When current fails in a wrist joint, a spring throws a 3.2 mm pin toward the motor shaft. Design the wheel that it catches.

The wheel sits loose on a 13.5 mm shaft, squeezed by 35 N between two friction linings of 15 x 20 mm, and slips at no more than 0.27 Nm when the pin strikes. The pin moves radially in the wheel's middle plane; its tip stands 13.8 mm from the axis when withdrawn and 10.8 mm when thrown. An encoder head begins at 14 mm. The pin's spring is weak, so the wheel must never push the pin back out. The shaft may turn at most 60° before it is caught, in either direction. It runs dry, beside steel. Number needed: 180 a year.

The catch must hold against a weak spring, so the shape of its flanks decides. Six arms widen outward, undercut by 18°. They meet the pin on its side and press square to its travel, so they can't lift it out.

The arms reach 13 mm from the axis, 0.8 mm inside the withdrawn pin, and overlap the thrown pin by 2.2 mm. With their corners rounded they are 3.55 mm wide near the tip, so the free way between two catches is 60° less the widths of arm and pin, about 29°. If the pin first lands on an arm, the next arm catches it, within 60°.

I cut the wheel by laser from 1.5 mm stainless 304. The hub is 20.4 mm across and covers the linings. The bore of 13.8 mm stays free on the shaft, so only friction drives the wheel. At 0.27 Nm the pin presses near the arm's tip with about 22 N, which bends the 2.1 mm wide arm root with about 50 MPa.

The model, in FreeCAD:

```python
"""Small brake star."""

import math
import FreeCAD as App
import Part
from FreeCAD import Vector


class Small:
    """Sizes of the joint module of the three wrist axes."""

    star_seat_r, star_t, star_r = 6.75, 1.5, 13
    star_hub_r, star_undercut = 10.2, 18


STAR_ARMS = 6


def tan(degrees):
    return math.tan(math.radians(degrees))


j = Small
origin, axis = Vector(0, 0, 0), Vector(0, 0, 1)

tip, root = 0.15 * j.star_r, j.star_hub_r - 1
waist = tip - (j.star_r - root) * tan(j.star_undercut)

profile = Part.makePolygon([
    Vector(root, -waist, 0),
    Vector(j.star_r, -tip, 0),
    Vector(j.star_r, tip, 0),
    Vector(root, waist, 0),
    Vector(root, -waist, 0),
])
arm = Part.Face(profile).extrude(Vector(0, 0, j.star_t))
arms = [arm.rotated(origin, axis, i * 360 / STAR_ARMS) for i in range(STAR_ARMS)]
star = Part.makeCylinder(j.star_hub_r, j.star_t).multiFuse(arms)

# the seam of the disc lies between two arms
disc = Part.makeCylinder(j.star_r, j.star_t).rotated(origin, axis, 180 / STAR_ARMS)
star = star.common(disc).removeSplitter()

corners = [e for e in star.Edges if abs(e.CenterOfMass.z - j.star_t / 2) < 0.01]
star = star.makeFillet(0.4, corners)
piece = star.cut(Part.makeCylinder(j.star_seat_r + 0.15, j.star_t))

result = piece
Part.show(result)
```
